Behind the hull of a tracked robot sit its two drive motors, and above them a 10 kg crate. We need the frame member that carries the crate's rail past the motors, one on each side, 60 a year.

Measure back from the front post's axis and up from the ground, in the member's own vertical plane.
- Front end: welded to the post, a round tube of 25.
- At height 435: the strut's boss 43.5 back and the rail's bushes at 86.5 and 227.5. All have 9.9 spigots that go right through.
- Rear end: welded to the hull's back wall, 288.5 back, 135 high.
- Motor: fills 296.5 to 386.5 back, 207 to 297 high, and moves a few millimetres.
- The crate's tray starts at 447 high.
- The track frame is 19 mm outboard of the member's plane, and the guard on its rear end 17 mm.

Over bumps the rail pushes down with 430 N at its rear bush. Cross tubes will be welded on. It stands in the damp.

A post and strut behind the motors would need several joints. One bent tube goes over, behind and under them, and joins post and hull only at its ends. I take mild steel tube, 22 x 1.5: its top is at 446, just under the tray, and 6 mm remain to the track frame's guard.

The top run lies level at 435, so all three cross holes, 10 in diameter, are in straight tube. It then slopes down at 53° and returns forward at 135. The bends have radii of 80 and 44. The slope passes the motor's upper rear corner with 36 mm to spare.

The upper bend is no support, as the tube beyond it can spring. So I let the post's end carry all: 430 N at 227.5 mm makes 97.8 N m; on 464 mm³ that is 211 MPa, below the 235 MPa at which S235 yields. The lower run takes a share, so the true stress is less. The holes lie at mid-height, where bending hardly counts.

The front end is notched to the post's 25, so the weld has no gap to fill. Against the damp, all welds run right round and close the tube, and it is then painted.

The part in CadQuery (millimetres):

```python
"""Hoop. Runs back from the post, down behind the motors and forward to the hull.

x points forward, and the post's axis is at x = -141.5; z is the height above the ground; the hoop's own plane is y = 0.
"""

import math
import cadquery as cq

STRUT_TOP = (-185, 435)
BOSS_HOLE = 10
HULL_X = (-430, -154)
POST_D = 25
TUBE_WALL = 1.5
SADDLE = 5
POST_X = HULL_X[1] + POST_D / 2
HOOP_D, HOOP_TOP, HOOP_LOW, HOOP_KNEE, HOOP_SLOPE, HOOP_R = 22, STRUT_TOP[1], 135, -483, 53, (80, 44)
HOOP_HEEL = HOOP_KNEE - (HOOP_TOP - HOOP_LOW) / math.tan(math.radians(HOOP_SLOPE))
RAIL_BOLTS = (-228, -369)

# Distance from each corner of the path to the ends of its bend
slope = math.radians(HOOP_SLOPE)
knee = HOOP_R[0] * math.tan(slope / 2)
heel = HOOP_R[1] / math.tan(slope / 2)

path = (
    cq.Workplane("XZ")
    .moveTo(POST_X - SADDLE, HOOP_TOP)
    .lineTo(HOOP_KNEE + knee, HOOP_TOP)
    .tangentArcPoint(
        (HOOP_KNEE - knee * math.cos(slope), HOOP_TOP - knee * math.sin(slope)), relative=False
    )
    .lineTo(HOOP_HEEL + heel * math.cos(slope), HOOP_LOW + heel * math.sin(slope))
    .tangentArcPoint((HOOP_HEEL + heel, HOOP_LOW), relative=False)
    .lineTo(HULL_X[0], HOOP_LOW)
    .wire()
)

hoop = (
    cq.Workplane("YZ", origin=(POST_X - SADDLE, 0, HOOP_TOP))
    .circle(HOOP_D / 2)
    .circle(HOOP_D / 2 - TUBE_WALL)
    .sweep(path)
)

post = cq.Workplane("XY", origin=(POST_X, 0, HOOP_TOP)).circle(POST_D / 2).extrude(HOOP_D, both=True)

bolts = (
    cq.Workplane("XZ")
    .pushPoints([(x, HOOP_TOP) for x in (*RAIL_BOLTS, STRUT_TOP[0])])
    .circle(BOSS_HOLE / 2)
    .extrude(HOOP_D, both=True)
)

result = hoop.cut(post).cut(bolts)
```
